- Props the middle of a side bar that runs along the flank of a concrete troweling robot.
- Upper neighbour: the flat underside of a 38 mm wide chassis rail. Take the middle of that face as datum.
- Lower neighbour: the side bar, a 19 mm square tube with its axis 123 mm outboard of the datum and 123 mm below it. One of its flats faces the datum squarely, at 45°.
- Load: a 1 kN boot, straight down on the middle of the bar.
- Of the robot's two struts, the rear one has a 4 mm cable tied along each side; the front one has none.
- Wet slurry splashes over it.
- Yearly need: 200.

The line between the neighbours is 123 x √2 = 174 mm long. Taking off half the bar's thickness leaves 164.4 mm along the centre line. The upper end gets a 45° mitre to lie on the rail, where its foot is 27 mm long and stays within the 38 mm face. The lower end is cut square.

I use 19.05 mm square tube with a 2 mm wall, as wide as the bar's flat. The boot's load splits into 707 N along the strut and 707 N across it. Even if the bar gave no help, the cross load would bend the strut's root to 707 x 164 / 645 = 180 MPa, under the yield of S235.

Both ends are welded shut, so a 3 mm hole in the underside lets the hot air out. Halfway down the slope, it would leave slurry and wash water standing in the 80 mm of tube below it, to rust the wall. So it sits 10 mm from the square end, clear of the weld, where it also drains the tube; about half a millilitre stays in the bottom corner. Two saw cuts and one drilled hole make the part.

CAD program (CadQuery, mm):

```python
"""Middle strut, drawn lying along x with the origin halfway along its centre line.

The mitred upper end is at -x, where the centre line meets the rail at the brief's datum; the underside faces -z.
"""

from math import radians, sqrt, tan
import cadquery as cq

TUBE, TUBE_WALL, TUBE_R = 19.05, 2, 3  # square tube of the side frames
RAIL_Y = 200
SIDE_BAR_Y = 323
STRUT_L = (SIDE_BAR_Y - RAIL_Y) * sqrt(2) - TUBE / 2


def box_tube(length, w=TUBE, h=TUBE, wall=TUBE_WALL):
    outside = cq.Workplane("XY").box(length, w, h).edges("|X").fillet(TUBE_R)
    inside = cq.Workplane("XY").box(length, w - 2 * wall, h - 2 * wall).edges("|X").fillet(TUBE_R - wall)
    return outside.cut(inside)


VENT_END = 10  # from the square lower end to the middle of the hole
VENT_D = 3  # lets the air out of a tube that is welded shut, and drains it
length = STRUT_L
mitres = (45, 0)

a, b = (TUBE * tan(radians(m)) for m in mitres)
cuts = (
    cq.Workplane("XZ")
    .polyline([(-length / 2 - a, -TUBE), (length / 2 + b, -TUBE), (length / 2 - b, TUBE), (a - length / 2, TUBE)])
    .close()
    .extrude(TUBE, both=True)
)
vent = (
    cq.Workplane("XY", origin=(length / 2 - VENT_END, 0, -TUBE / 2))
    .circle(VENT_D / 2)
    .extrude(TUBE_WALL)
)

result = box_tube(length + 2 * TUBE).intersect(cuts).cut(vent)
```
